- The fixed half of a small hinge that lets a light roof wing (0.14 kg) fold up by 140 degrees.
- Datum: the hinge pin's axis, 4.1 mm above a flat plastic deck.
- Pin: 2 mm stainless, 20 mm long. It is fixed in this half and turns in the other.
- The moving half has one central knuckle, 9.4 mm wide and 4.1 mm in radius.
- At full fold, a lug on that knuckle lands on this half, 1.5 mm below the pin's axis and up to 6 mm from it, with about 7 N.
- A 3.6 mm cable tie clamps this half to the deck, passing down 15 and 34 mm from the axis. A pad 1.5 mm thick lies on top from 8 to 42 mm.
- Load with the wing spread: 9 N up or down, if one hinge takes it all.
- Outdoors. 120 a year.

Two knuckles, each 5 mm wide, straddle the moving one with 0.3 mm of play a side, enough for sintered faces to turn freely. Their 4.1 mm radius just touches the deck and leaves 3 mm of nylon around the pin. The bore is 2.1 mm, so the 2 mm pin has a thin glue gap and stays put. Sintered holes this small often come out tight, so a 2.1 mm drill is run through both knuckles before the pin goes in.

The plate behind them is 20 mm wide and 2.6 mm thick. That thickness puts its top 1.5 mm below the axis, where the lug lands, so the fold stop needs no extra piece. It also brings the pad's top level with the pin's axis. The plate starts 4.4 mm from the axis, 0.3 mm clear of the moving knuckle. Two 4.2 mm holes pass the tie.

Sloped webs join the knuckles to the plate, so a pull on the pin does not peel them off. Nylon powder printing gives knuckles, bore and plate together. At 120 small pieces a year, they fill the corners of other builds and no mould is needed.

The model, in FreeCAD:

```python
"""Deck leaf."""

import FreeCAD as App
import Part
from FreeCAD import Vector
import math

SIDES = STARBOARD, PORT = -1, 1  # the two ends of the pin, along y
HINGE_W = 20
LEAF_L, LEAF_T, PAD_L, PAD_T = 42, 2.6, 34, 1.5
KNUCKLE_R = LEAF_T + PAD_T
KNUCKLE_W, KNUCKLE_PLAY = 5, 0.3
PIN_BONDED = 2.1
TIE_AT = (15, 34)
TIE_HOLE = 4.2
knuckles = [s * (HINGE_W - KNUCKLE_W) / 2 for s in SIDES]
width = KNUCKLE_W
bore = PIN_BONDED

leaf = Part.makeBox(
    LEAF_L - KNUCKLE_R - KNUCKLE_PLAY, HINGE_W, LEAF_T,
    Vector(KNUCKLE_R + KNUCKLE_PLAY, -HINGE_W / 2, -KNUCKLE_R),
)
for x in TIE_AT:
    leaf = leaf.cut(Part.makeCylinder(TIE_HOLE / 2, LEAF_T + 2, Vector(x, 0, -KNUCKLE_R - 1)))

barrels = []
for y in knuckles:
    y0 = y - width / 2
    start = Vector(KNUCKLE_R, y0, 0)
    middle = Vector(-KNUCKLE_R * math.sqrt(0.5), y0, KNUCKLE_R * math.sqrt(0.5))
    bottom = Vector(0, y0, -KNUCKLE_R)
    toe = Vector(LEAF_L - PAD_L, y0, -KNUCKLE_R)
    top = Vector(LEAF_L - PAD_L, y0, -PAD_T)
    profile = Part.Wire([
        Part.Arc(start, middle, bottom).toShape(),
        Part.LineSegment(bottom, toe).toShape(),
        Part.LineSegment(toe, top).toShape(),
        Part.LineSegment(top, start).toShape(),
    ])
    barrel = Part.Face(profile).extrude(Vector(0, width, 0))
    pin_hole = Part.makeCylinder(bore / 2, width + 2, Vector(0, y0 - 1, 0), Vector(0, 1, 0))
    barrels.append(barrel.cut(pin_hole))

result = leaf.multiFuse(barrels).removeSplitter()
Part.show(result)
```
